A hand pipette shows its volume on a printed card, 19.8 × 6 × 1 mm, which this part must cover and hold against the barrel's wall. It is fitted from outside into a recess of 26 × 10.6 mm with a flat floor 11.25 mm from the barrel's axis; a 24 × 6.2 mm opening leads on into a bore of 10.3 mm radius, and the outside should continue the barrel's 13.25 mm radius. The mechanism takes up everything within 7.4 mm of the axis, the surface is wiped with ethanol, and 20,000 a year are needed.

The card has to be read, so the part is clear polycarbonate from a polished mould. The pane has 0.1 mm of gap all round and is 2 mm thick at its middle, where its outer face follows the barrel.

Two rails, 1.1 mm thick and 3 mm deep, pass through the opening. Each has a barb that stands out 0.55 mm and catches behind the wall, so no glue is needed. A slot of 20 × 1.1 mm under the pane does two jobs. The card slides in through it sideways and is then trapped by the opening's edges. It also frees the rail to bend as a 20 mm beam held at both ends. Springing in by 0.46 mm strains it 12 × 1.1 × 0.46 / 20² = 1.5%.

The rails end 8.25 mm from the axis, clear of the mechanism.

The model, in build123d:

```python
"""Window. The pane lies on z = 0, its length along x."""

import math
from build123d import *

DRAFT = 0.55  # degrees, on the long faces that a core or a mould half slides along
SLOPE = math.tan(math.radians(DRAFT))
SNUG = 0.1  # round the window and at the catches
BARREL_R = 13.25
SEAT_THREAD = 20
SEAT_THREAD_H = 16
WEB_Z = 90
SEAT_THREAD_Z = WEB_Z - SEAT_THREAD_H
WINDOW_Z, WINDOW_L, WINDOW_W, WINDOW_FLOOR = 44.2, 26, 10.6, 11.25
OPENING_L, OPENING_W = 24, 6.2
RAIL_T, RAIL_H, RAIL_SLOT_L, RAIL_SLOT_H, RAIL_BARB, RAIL_BARB_L = 1.1, 3, 20, 1.1, 0.55, 4


def half_section(*points, plane=Plane.XZ):
    """A section on an upright plane through (across, z) points; a third number rounds that corner."""
    with BuildSketch(plane) as section:
        Polygon(*[point[:2] for point in points], align=None)
        for x, z, radius in (point for point in points if len(point) == 3):
            fillet(section.vertices().sort_by_distance((x, z, 0))[0], radius)
    return section.sketch


def bore_radius(z):
    """Radius of the barrel's bore behind the window, at a height z above the barrel's lower end; draft narrows it upward."""
    return SEAT_THREAD / 2 + (SEAT_THREAD_Z - z) * SLOPE


end, side = OPENING_L / 2 - SNUG, OPENING_W / 2 - SNUG
with BuildPart() as window:
    with BuildSketch():
        Rectangle(WINDOW_L - 2 * SNUG, WINDOW_W - 2 * SNUG)
    extrude(amount=BARREL_R - WINDOW_FLOOR + 1, taper=DRAFT)
    with Locations((0, 0, -WINDOW_FLOOR)):
        Cylinder(BARREL_R, 2 * WINDOW_L, rotation=(0, 90, 0), mode=Mode.INTERSECT)
    # Along each side a rail springs its barb out behind the handle's wall; the label lies in the rails' slots
    root, tip = [(y, math.sqrt(bore_radius(WINDOW_Z) ** 2 - y * y) - WINDOW_FLOOR - SNUG) for y in (side, side + RAIL_BARB)]
    with BuildSketch(Plane.XZ.offset(-side)):
        Trapezoid(2 * end, RAIL_H, 80, rotation=180, align=(Align.CENTER, Align.MIN))
        Rectangle(RAIL_SLOT_L, RAIL_SLOT_H, align=(Align.CENTER, Align.MAX), mode=Mode.SUBTRACT)
    rail = extrude(amount=RAIL_T)
    barb = extrude(half_section(root, tip, (side, -RAIL_H), plane=Plane.YZ), RAIL_BARB_L / 2, both=True)
    mirror([rail, barb], Plane.XZ)

result = window.part
```
